We need the part that touches furniture first when a 3 kg floor robot runs into it at 0.26 m/s. It must not mark painted skirting or chair legs.

It is glued to the outside of the robot's hard ABS bumper. Taking heights from the floor and radii from the robot's upright centre line, that wall has a radius of 160.9 mm at its foot, 20 mm up, and leans inward by 1 degree as it rises. The round part of the wall runs 78 degrees to each side of straight ahead; beyond that it curls in more tightly. A sensor window begins 44 mm up and must stay clear. The robot's rear sweeps a radius of 172 mm when it turns, so stay inside that.

Indoor use, dust and damp floors. 50,000 a year.

Soft rubber keeps the hard wall off the paint, and EPDM stands damp floors. The usual black EPDM is filled with carbon black, which rubs off on paint, so this strip must be made of a non-marking grade, filled with silica or clay and cured with peroxide. Rub a sample on white paint before the grade is settled. Only glue holds the strip, and bare EPDM bonds poorly: its back gets a polyolefin primer, and then cyanoacrylate. I mould the strip in its final curve, so that it lies on the wall without springing off at the ends.

Its back follows the wall's 1 degree lean, for full contact. It is 8 mm high, from 20.5 to 28.5 mm above the floor, which keeps it low on the wall and well under the window. The section is a shallow crown, 1 mm thick at the edges and 2 mm in the middle. The middle therefore touches first, and the thin edges give little for a chair leg to catch. The crown reaches a radius of 162.9 mm, inside the 172 mm that the rear sweeps.

It covers the full 78 degrees each way and stops where the wall's curve tightens. The ends are rounded with 3.5 mm corners, as a square corner would be the first place to peel. The mould parts along the crown.

The model, in build123d:

```python
"""Bumper strip."""

import math
from build123d import *

SIDES = (1, -1)  # left, right
DRAFT, STEEP = 1.0, 0.55  # degrees: usual, and on tall ribs and posts
FOOT_Z = 20
BUMPER_FOOT_R = 160.9
BUMPER_FOOT_WALL = 3.6
BUMPER_ARC = 78
STRIP_Z, STRIP_H, STRIP_T = 24.5, 8, 2
CUT = Mode.SUBTRACT


def tan(degrees):
    return math.tan(math.radians(degrees))


def polar(radius, degrees, centre=(0, 0)):
    return centre[0] + radius * math.cos(math.radians(degrees)), centre[1] + radius * math.sin(math.radians(degrees))


def outline(points, radius=0):
    if sum(a[0] * b[1] - a[1] * b[0] for a, b in zip(points, points[1:] + points[:1])) < 0:
        points = points[::-1]
    with BuildSketch() as sketch:
        with BuildLine():
            Polyline(*points, close=True)
        make_face()
        if radius:
            fillet(sketch.vertices(), radius)
    return sketch.face()


def rectangle(xs, ys, radius=0):
    (x0, x1), (y0, y1) = sorted(xs), sorted(ys)
    return outline([(x0, y0), (x1, y0), (x1, y1), (x0, y1)], radius)


def about(middle, size):
    return middle - size / 2, middle + size / 2


def turned(profile, start=0, end=360, centre=(0, 0)):
    """A profile of (radius, z) points, or a face of them, turned about an upright axis."""
    face = profile if isinstance(profile, Face) else outline(profile)
    return Pos(*centre) * Rot(0, 0, start) * Solid.revolve(Plane.XZ * face, end - start, Axis.Z)


def skirt_radii(z):
    """The bumper's wall at a height: it tapers on both faces, more on the matt outside."""
    return BUMPER_FOOT_R - BUMPER_FOOT_WALL + (z - FOOT_Z) * tan(STEEP), BUMPER_FOOT_R - (z - FOOT_Z) * tan(DRAFT)


def strip_ends(reach=1):
    """What is taken off to round them, from reach inside the bumper's face."""
    end = (rectangle((-5, 2), about(0, STRIP_H + 1)) - rectangle((-12, 0), about(0, STRIP_H + 0.02), STRIP_H / 2 - 0.5)).face()
    places = [Plane((*polar(BUMPER_FOOT_R - reach, s * BUMPER_ARC), STRIP_Z), polar(1, s * (BUMPER_ARC + 90)), polar(1, s * BUMPER_ARC)) for s in SIDES]
    return [place * Solid.extrude(end, (0, 0, reach + 4)) for place in places]


low, high = about(STRIP_Z, STRIP_H)
a, b = skirt_radii(low)[1], skirt_radii(high)[1]
with BuildPart() as strip:
    with BuildSketch(mode=Mode.PRIVATE) as section:
        with BuildLine():
            Polyline((a + STRIP_T / 2, low), (a, low), (b, high), (b + STRIP_T / 2, high))
            ThreePointArc((b + STRIP_T / 2, high), (a + STRIP_T, STRIP_Z), (a + STRIP_T / 2, low))
        make_face()
    add(turned(section.face(), -BUMPER_ARC, BUMPER_ARC))
    add(strip_ends(), mode=CUT)

result = strip.part
```
